A robot's plastic covers are screwed from outside to eight points on its cast frame: 4,000 brackets a year. At each point a post about 17 mm wide has an M6 thread in its top, 25 mm inboard of the cover's inner face. The M5 cover screw enters level, 21 mm above the post's top. Four of the covers' inner faces are flat; the other four curve with a radius of 119 mm, and the same bracket must serve both. It holds the covers' weight and takes knocks. The covers are taken off often, and casting and covers vary by a few tenths of a millimetre.

An angle joins the level post to the upright cover. Laser-cut S235, bent once and zinc plated, suits 4,000 a year with no press tool.

The thread decides the thickness. At 5 mm, M5 has six turns in the bracket itself, so no nut can fall into the robot when a cover comes off.

The width of 18 mm comes from the curved covers. A flat face that wide touches a 119 mm radius at its edges and leaves only 119 − √(119² − 9²) = 0.34 mm in the middle, which the screw can draw up without denting the cover.

The upright leg ends 10 mm above the cover screw, and the foot is 36 mm long. Its M6 hole is 7 mm wide and lets the bracket shift by 0.5 mm each way until it meets the cover. The hole lies clear of the bend, so the screw head sits flat.

CAD program (build123d, mm):

```python
"""Cover bracket."""

from build123d import *

SKIRT_TOP = 101
STRIPE_TOP = 121
STRIPE_Z = (SKIRT_TOP + STRIPE_TOP) / 2
POST_Z = 90
TAPPED_T = 5
BRACKET_W, BRACKET_FOOT, BRACKET_SCREW = 18, 36, 25  # cover brackets


def bent(corners, t, wide, radius=None):
    """A strip in the XZ plane, centred on y = 0; radius: inside the bends, if it is not one thickness."""
    with BuildPart() as strip:
        with BuildSketch(Plane.XZ):
            with BuildLine():
                FilletPolyline(*corners, radius=(radius or t) + t / 2)
                offset(amount=t / 2, side=Side.BOTH, kind=Kind.INTERSECTION)
            make_face()
            for end, before in ((corners[0], corners[1]), (corners[-1], corners[-2])):  # square ends
                with Locations(Vector(end) + (Vector(end) - Vector(before)).normalized() * t):
                    Rectangle(2 * t, 2 * t, mode=Mode.SUBTRACT)
        extrude(amount=wide / 2, both=True)
    return strip.part


def upright(x, z):
    return Location((x, 0, z), (0, 90, 0))


COVER_BRACKET = [(-BRACKET_FOOT, TAPPED_T / 2), (-TAPPED_T / 2, TAPPED_T / 2), (-TAPPED_T / 2, STRIPE_Z + 10 - POST_Z)]

with BuildPart() as bracket:
    add(bent(COVER_BRACKET, TAPPED_T, BRACKET_W))
    with Locations((-BRACKET_SCREW, 0)):
        Hole(7 / 2)
    with Locations(upright(0, STRIPE_Z - POST_Z)):
        Hole(5 / 2, TAPPED_T)

result = bracket.part
```
